- The sliding bar that turns a vise's screw by hand.
- Datum: the screw's axis.
- It slides in a 13.8 mm cross hole through a 30 mm diameter head; the hole's mouths are countersunk to 17.5 mm.
- At each end a knob, 14 mm long and tapped M10x1 to 8.5 mm depth, must seat firmly and stop the bar.
- A rubber ring 8 mm long with a 12.4 mm bore sits on the bar, just inboard of each knob.
- A 200 N pull at one knob, with the bar slid fully across, should give about 30 N m.
- The vise's rating needs 107 N m. Soon above that this bar should bend, before costlier pieces suffer.
- Hands, sweat and damp.
- 20,000 a year.

Lever length and a deliberate bending point set this piece. The bar is 166 mm between shoulders. It slides 60 mm off centre before a rubber ring meets the head, which puts a pull near the middle of a knob 148.5 mm from the axis: 200 N gives 29.7 N m.

At 107 N m the hand force is about 720 N, and the bar sees 97 N m where it leaves the cross hole. A 13 mm bar has a section modulus of 216 mm³, so that is about 450 MPa. Cold-drawn C45, left unhardened, yields near 500 MPa and so bends a little above the rating.

It is sawn from bright bar, so the sliding surface needs no turning. Each end has an M10x1 stud 7 mm long. A 2 mm relief at its root lets the knob seat on the full 13 mm shoulder. Chrome plating keeps off rust.

CAD program (CadQuery, mm):

```python
"""Handle. A bar with a threaded stud at each end."""

import cadquery as cq

HANDLE_D = 13
HANDLE_L = 166
STUD_D = 10
STUD_L = 7
STUD_CORE = 8.6
STUD_RELIEF = 2

shoulder, end, stud, core = HANDLE_L / 2, HANDLE_L / 2 + STUD_L, STUD_D / 2, STUD_CORE / 2

# Upper half of the outline, as (radius, z)
upper = [
    (HANDLE_D / 2, shoulder),
    (core, shoulder),
    (core, shoulder + STUD_RELIEF),
    (stud, shoulder + STUD_RELIEF),
    (stud, end - stud + core),
    (core, end),
    (0, end),
]
lower = [(r, -z) for r, z in reversed(upper)]

handle = (
    cq.Workplane("XZ")
    .polyline(upper + lower)
    .close()
    .revolve(360, (0, 0), (0, 1))
)

result = handle
```
